Please design the tray on which a robot's battery lies. The pack is 280 mm wide, 410 long and 88 high, and weighs 12.5 kg. It is slid in from the front, often by someone who can't see its far end, so the tray has to guide it.

Datum: the middle of the pack, on the chassis floor. The floor has a window there, 210 wide and 350 long, which the tray must close against dust. Upright chassis webs stand with their inner faces 152 mm to each side. At each end of the pack comes a clamp, 230 mm wide. Its foot reaches from 205 to 231 mm out, and M5 screws hold it down into the floor at ±100 across and ±222 along.

One per robot, 150 a year.

A folded sheet does the job: 1.5 mm galvanised steel, laser-cut, with two bends. The zinc saves a coating step.

Two lips, 25 mm high, guide the pack as it slides in. They stand 282 mm apart inside, 1 mm clear of the pack on each side. Outside, the tray is 285 mm wide, so 9.5 mm remains to each web.

The lipped part is 390 mm long. It overlaps the floor's window by 37.5 mm at the sides and 20 mm at the ends. The pack is wider and longer than the window too, so its weight goes to the floor round the opening and thin sheet is enough.

At each end a flat tongue, 230 mm wide, runs out under the clamp's foot. It has 5.5 mm holes on the clamp's pattern, so the same four screws hold clamps and tray. The tongues are narrower than the flat between the bends, so the corners need no relief cuts.

CAD program (build123d, mm):

```python
"""Battery tray."""

import math
from build123d import *

HALF_L = 540  # half the robot's length; here it only sets how deep the holes are cut
BATTERY_W = 280
BATTERY_L = 410
TRAY_T = 1.5
TRAY_SIDE = 25
HOLD_W = 230
HOLD_FOOT = 26
HOLD_SCREW_X = 100
HOLD_SCREW_Y = BATTERY_L / 2 + 17
CLEAR = {3: 3.4, 4: 4.5, 5: 5.5, 6: 6.6, 8: 9, 10: 11}
ON_FLOOR = (Align.CENTER, Align.CENTER, Align.MIN)


def sin(degrees):
    return math.sin(math.radians(degrees))


def tan(degrees):
    return math.tan(math.radians(degrees))


def grid(dx, dy, x=0, y=0):
    """The four corners of a rectangle about (x, y)."""
    return [(x + i * dx / 2, y + j * dy / 2) for i in (-1, 1) for j in (-1, 1)]


def outline(*corners):
    """A flat face through corners (x, y), or (x, y, r) where one is rounded."""
    points, ends = [Vector(*c[:2]) for c in corners], []
    for k, corner in enumerate(corners):
        here, radius = points[k], corner[2] if len(corner) > 2 else 0
        a, b = (points[k - 1] - here).normalized(), (points[(k + 1) % len(points)] - here).normalized()
        half = a.get_angle(b) / 2
        ends.append((here + a * radius / tan(half), here + (a + b).normalized() * (radius / sin(half) - radius), here + b * radius / tan(half)) if radius else (here,))
    arcs = [Edge.make_three_point_arc(*end) for end in ends if len(end) == 3]
    lines = [Edge.make_line(p[-1], q[0]) for p, q in zip(ends, ends[1:] + ends[:1]) if (p[-1] - q[0]).length > 1e-6]
    face = Face(Wire(lines + arcs))
    return face if face.normal_at().Z > 0 else -face


def folded(t, r, *path):
    """The section of a sheet, t thick, that lies to the left of path and is bent to the inside radius r."""
    points = [Vector(*p) for p in path]
    lefts = [Vector(0, 0, 1).cross((b - a).normalized()) for a, b in zip(points, points[1:])]
    near, far = [], []
    for point, a, b in zip(points, lefts[:1] + lefts, lefts + lefts[-1:]):
        turn = a.cross(b).Z
        radii = (0, 0) if abs(turn) < 1e-9 else (r + t, r) if turn > 0 else (r, r + t)
        other = point + (a + b) * (t / (1 + a.dot(b)))
        near.append((point.X, point.Y, radii[0]))
        far.append((other.X, other.Y, radii[1]))
    return outline(*near, *far[::-1])


def holes(d, points, z=0):
    """Through holes along z, in the part or sketch that is being built."""
    with Locations(*[(x, y, z) for x, y in points]):
        Hole(d / 2, 2 * HALF_L)


half = BATTERY_W / 2 + 1 + TRAY_T
with BuildPart() as tray:
    with BuildSketch(Plane.XZ):
        add(folded(TRAY_T, TRAY_T, (-half, TRAY_SIDE), (-half, 0), (half, 0), (half, TRAY_SIDE)))
    extrude(amount=BATTERY_L / 2 - 10, both=True)
    Box(HOLD_W, BATTERY_L + 2 * HOLD_FOOT, TRAY_T, align=ON_FLOOR)
    holes(CLEAR[5], grid(2 * HOLD_SCREW_X, 2 * HOLD_SCREW_Y))

result = tray.part
```
